The camera head of a mine robot has an aluminium cap. Light alloy can spark when it strikes rusty steel, so the cap needs a cover that stays on for good. Heights count from the cap's underside.
- Cap: a plate 146 × 136 with 10 mm corners, 6 thick, and a central boss 60 in diameter, 55 high.
- Four M4 cap screws, heads 7 across, stand on the plate at ±66 / ±61 and must stay reachable.
- The head turns under a fixed flange whose underside is at 57.
- Camera pods swing past 76 to either side, measured along the 136 direction.
- Knocks, dripping water, coal dust; it must not hold a static charge.
- 120 a year.

At one per head and 120 a year, a mould for this deep, hollow shape is hard to pay back. It is sintered from flame-retardant PA12 powder and then given conductive paint. Cut off from earth, that paint would itself store a charge and could spark, and the screw heads don't touch it. So the cover is bonded with a conductive adhesive, which runs up to the paint and earths it on the cap.

The lower part is a tray that fits over the cap's plate with 0.2 all round for adhesive. It covers the plate's edges, and the part of its top that the hood leaves free, with 2 mm. To the sides it reaches 70.2, clear of the pods.

Above it stands a square hood of 118 with 3 mm walls, closed by a 3 mm top with a 60.4 hole for the boss. It ends at 55, which leaves 2 under the fixed flange. At 118 its sides stay 3 inside the screw holes along the plate's length, so a key still reaches the heads. Those holes are 8 wide.

The hood is hollow and open below, which saves powder and lets the loose powder out.

The model, in build123d:

```python
"""Turret."""

import math
from build123d import *

JACKET_T, BOND = 2, 0.2
WALL = 3
FLANGE_Z = 123
CASE = (146, 136)
CASE_R = 10
CASE_Z = (-53, 65)
GASKET_T = 1
CASE_SCREWS = [(x, y) for x in (-66, 66) for y in (-61, 61)]
CAP_Z, CAP_T, CAP_BOSS, TURRET = CASE_Z[1] + GASKET_T, 6, 60, 118
CAP_H = FLANGE_Z - 2 - CAP_Z
HEAD = {2: 3.8, 3: 5.5, 4: 7, 5: 8.5, 6: 10, 8: 13}
Z = Vector(0, 0, 1)


def outline(points, plane=Plane.XY):
    """A face through points (u, v), each with its corner radius if it has one."""
    turn = sum(a[0] * b[1] - b[0] * a[1] for a, b in zip(points, [*points[1:], points[0]]))
    points = list(points if turn > 0 else points[::-1])
    spots, edges = [], []
    for before, here, after in zip([points[-1], *points], points, [*points[1:], points[0]]):
        p, radius = Vector(here[:2]), here[2] if len(here) > 2 else 0
        back, on = (Vector(before[:2]) - p).normalized(), (Vector(after[:2]) - p).normalized()
        half = math.acos(max(back.dot(on), -1)) / 2
        reach = radius / math.tan(half)
        spots.append((p + back * reach, p + (back + on).normalized() * (radius / math.sin(half) - radius) if radius else None, p + on * reach))
    for (start, middle, end), following in zip(spots, [*spots[1:], spots[0]]):
        if middle is not None:
            edges.append(Edge.make_three_point_arc(start, middle, end))
        if (following[0] - end).length > 1e-6:
            edges.append(Edge.make_line(end, following[0]))
    return plane * Face(Wire(edges))


def mirrored(half):
    """Both sides of an outline that is given for u > 0."""
    return [*half, *[(-p[0], *p[1:]) for p in half[::-1]]]


def inset(points, by):
    """An anticlockwise outline drawn in by that much, with its radii."""
    out = []
    for before, here, after in zip([points[-1], *points], points, [*points[1:], points[0]]):
        a, b = (Z.cross(Vector(q[:2]) - Vector(p[:2])).normalized() for p, q in ((before, here), (here, after)))
        p = Vector(here[:2]) + (a + b) * (by / (1 + a.dot(b)))
        out.append((p.X, p.Y, max(here[2] - by, 1) if len(here) > 2 else 0))
    return out


def oblong(size, radius):
    return mirrored([(size[0] / 2, -size[1] / 2, radius), (size[0] / 2, size[1] / 2, radius)])


def rounded(size, radius, plane=Plane.XY):
    return outline(oblong(size, radius), plane)


def case_plan(margin=0):
    return rounded([side + 2 * margin for side in CASE], CASE_R + margin)


with BuildPart() as turret:
    extrude(case_plan(BOND + JACKET_T), CAP_T + JACKET_T)
    extrude(rounded((TURRET, TURRET), 12), CAP_H)
    extrude(case_plan(BOND), CAP_T, mode=Mode.SUBTRACT)
    extrude(outline(inset(oblong((TURRET, TURRET), 12), WALL)), CAP_H - WALL, mode=Mode.SUBTRACT)
    Hole(CAP_BOSS / 2 + BOND)
    with Locations(*CASE_SCREWS):
        Hole(HEAD[4] / 2 + 0.5)

result = turret.part
```
